- Carries a toy spider's fang out from the side of its head.
- At the head end, a 4.8 mm friction pin runs across the spider. It joins this part to an arm in the next 8 mm layer, and the part may swing on it. Its collar, 5.6 mm across and 1.4 mm long, sits between the two layers and sinks into both, and it has a snap lip, 5.24 mm across, at each end.
- At the fang end, a cross axle points at the pin's axis, square to it. The axle is 4.8 mm over the tips with 1.8 mm arms, and its end is 4.1 mm from the pin's axis.
- That axle grows from a hub whose rim is 12.2 mm from the pin's axis.
- The fang is pinned beside that hub, in the next layer. Its own hub has a 3.8 mm radius and its middle is 16 mm from the pin's axis. The arm in that layer points at it and ends 11.9 mm from the pin's axis.
- A head beam ends 4.2 mm behind the pin's axis.
- Knocks of about 5 N reach the fang's tip. The axle must not turn in this part.
- Hand assembly, no glue; 60,000 a year.

Two joints at right angles make this a hub with an arm. The hub has a 3.8 mm radius, so it swings clear of the beam 4.2 mm behind it, and its round hole takes the friction pin. A knock up or down swings the stalk instead of bending it, but only for 11° each way, the angle whose cosine is (11.9 + 3.8) / 16. There the fang's own hub meets the end of the arm in the next layer, and a push that goes on pulls at the axle.

The arm ends 11.9 mm from the pin's axis, 0.3 short of the fang's hub. Its blind cross socket starts 4.0 mm from the axis, so nearly 8 mm of axle stands in it and the axle's end just clears the floor. The socket widens toward its mouth by its draft, from 4.72 mm over the tips, so it grips the tips only over the inner 3.3 mm or so. Further out its arms still keep the axle from turning, with a little play.

A plain round arm would be thick between the socket's arms. Four flutes cut it to a cross with ribs 3.9 mm wide, about 1 mm of wall on each side of the socket, and a full ring stays at the mouth. It is ABS, injection moulded in two plates, with one slide that draws the socket along the arm.

The model, in CadQuery:

```python
"""Fang stalk. A hub with a round hole along z, and an arm with a cross socket."""

import math
import cadquery as cq

PITCH = 8
THICK = 7.8  # along a hole
WIDE = 7.6  # across a beam; 7.4 would leave too thin a rim
DRAFT, EDGE = 0.6, 0.25  # EDGE: the radius round a face
HOLE = 4.9
RECESS, RECESS_DEEP, RECESS_LEAD, SHOULDER = 6.2, 0.9, 20, 0.2  # takes a pin's collar or lip; its wall and its chamfered shoulder lead the pin in
CROSS, CROSS_ARM = 4.74, 1.9  # a cross hole grips the axle's tips
HALF, RADIUS = THICK / 2, WIDE / 2
SEAT = HALF - RECESS_DEEP  # from the middle of a hole to the shoulder that a lip catches


def drafted(depth):
    return depth * math.tan(math.radians(DRAFT))


def pin_hole():
    """Round hole along z, with two recesses."""
    mouth = RECESS / 2 - (RECESS_DEEP - SHOULDER) * math.tan(math.radians(RECESS_LEAD))
    upper = [(HOLE / 2 + drafted(SEAT), SEAT), (mouth, SEAT + SHOULDER), (RECESS / 2, HALF), (RECESS / 2, HALF + 0.1), (0, HALF + 0.1)]
    lower = [*[(r, -z) for r, z in reversed(upper)], (HOLE / 2, 0)]
    return cq.Workplane("XZ").polyline(lower + upper).close().revolve(360, (0, 0, 0), (0, 1, 0))


def cross(plane, tips, arm):
    """Outline of a cross with round tips, drawn on a workplane."""
    r, a = tips / 2, arm / 2
    reach = math.sqrt(r**2 - a**2)
    return (
        plane.moveTo(reach, -a)
        .threePointArc((r, 0), (reach, a))
        .lineTo(a, a)
        .lineTo(a, reach)
        .threePointArc((0, r), (-a, reach))
        .lineTo(-a, a)
        .lineTo(-reach, a)
        .threePointArc((-r, 0), (-reach, -a))
        .lineTo(-a, -a)
        .lineTo(-a, -reach)
        .threePointArc((0, -r), (a, -reach))
        .lineTo(a, -a)
        .close()
    )


def cross_socket(plane, deep):
    """Blind cross hole that widens from the workplane toward its mouth."""
    tips, arm = CROSS - 0.02, CROSS_ARM - drafted(deep) / 2
    floor = cross(plane, tips, arm)
    mouth = cross(floor.workplane(offset=deep), tips + 2 * drafted(deep), arm + 2 * drafted(deep))
    return mouth.loft(combine=True)


def hub():
    end = RADIUS - drafted(HALF)
    return (
        cq.Workplane("XZ")
        .polyline([(0, -HALF), (end, -HALF), (RADIUS, 0), (end, HALF), (0, HALF)])
        .close()
        .revolve(360, (0, 0, 0), (0, 1, 0))
        .edges(">Z or <Z")
        .fillet(EDGE)
    )


def fluted_arm():
    """A connector's arm, along x from the middle of its hub."""
    flutes = (
        cq.Workplane("YZ", origin=(PITCH - 0.4, 0, 0))
        .rarray(2 * HALF - 0.4, 2 * HALF - 0.4, 2, 2)
        .box(HALF - 0.4, HALF - 0.4, THICK - 2)
    )
    return (
        cq.Workplane("YZ")
        .circle(RADIUS - 0.2)
        .extrude(PITCH + HALF)
        .edges(">X")
        .fillet(EDGE)
        .cut(flutes)
    )


result = (
    hub()
    .union(fluted_arm())
    .cut(pin_hole())
    .cut(cross_socket(cq.Workplane("YZ", origin=(PITCH / 2, 0, 0)), PITCH))
)
```
